The frame of our stand-on sweeper needs a rail that ties its left and right sides together under the steering console. It is used twice per machine, so 400 a year.

In both places it sits between the flat inner faces of two 25.4 mm square frame tubes, 680.6 mm apart. In the rear place it carries two upright posts, each 120 mm from the middle. In the front place a 4.76 mm plate lies along its top face.

Allow for a driver hanging on the near side of the hand wheel's rim with 600 N. The wheel's column stands on the plate, which is welded to the front rail and, 257 mm behind it, to the two posts of the rear place. The near side of the rim is 144 mm behind the posts. The rail is inside the body, where it is dusty and sometimes damp.

The wheel's overhang raises the load on the two posts to 600 × (257 + 144) / 257 = 936 N. Two posts at 468 N each, 220 mm in from the ends, bend the rail with 103 N m if its ends are taken as hinged. A 25.4 mm square tube with a 3 mm wall and 4 mm outer corners has a section modulus of about 1,660 mm³, so the stress is 62 MPa. S235 carries that easily.

The rail therefore takes the same section as the tubes it meets. In the rear place all faces then lie flush for welding, the posts and the plate get a flat seat, and the saw needs no extra stock.

It is cut square to 680.6 mm and welded between the side tubes, with no holes or mitres. Both places have the same span, so one length serves both. Coating follows with the whole frame.

The part in FreeCAD (millimetres):

```python
"""Cross rail, drawn upright: one end is on z = 0, and its middle is at z = 340.3."""

import FreeCAD as App
import Part
from FreeCAD import Vector

TUBE = 25.4
TUBE_WALL = 3
TUBE_R = 4
POST_X = 353


def block(size, length, r):
    """A square block centred on the z axis, standing on z = 0, its upright edges rounded."""
    box = Part.makeBox(size, size, length, Vector(-size / 2, -size / 2, 0))
    upright = [e for e in box.Edges if e.BoundBox.ZLength > length / 2]
    return box.makeFillet(r, upright)


def tube(size, length):
    """Square tube along z."""
    outer = block(size, length, TUBE_R)
    inner = block(size - 2 * TUBE_WALL, length, TUBE_R - TUBE_WALL)
    return outer.cut(inner)


length = 2 * POST_X - TUBE

result = tube(TUBE, length)
Part.show(result)
```
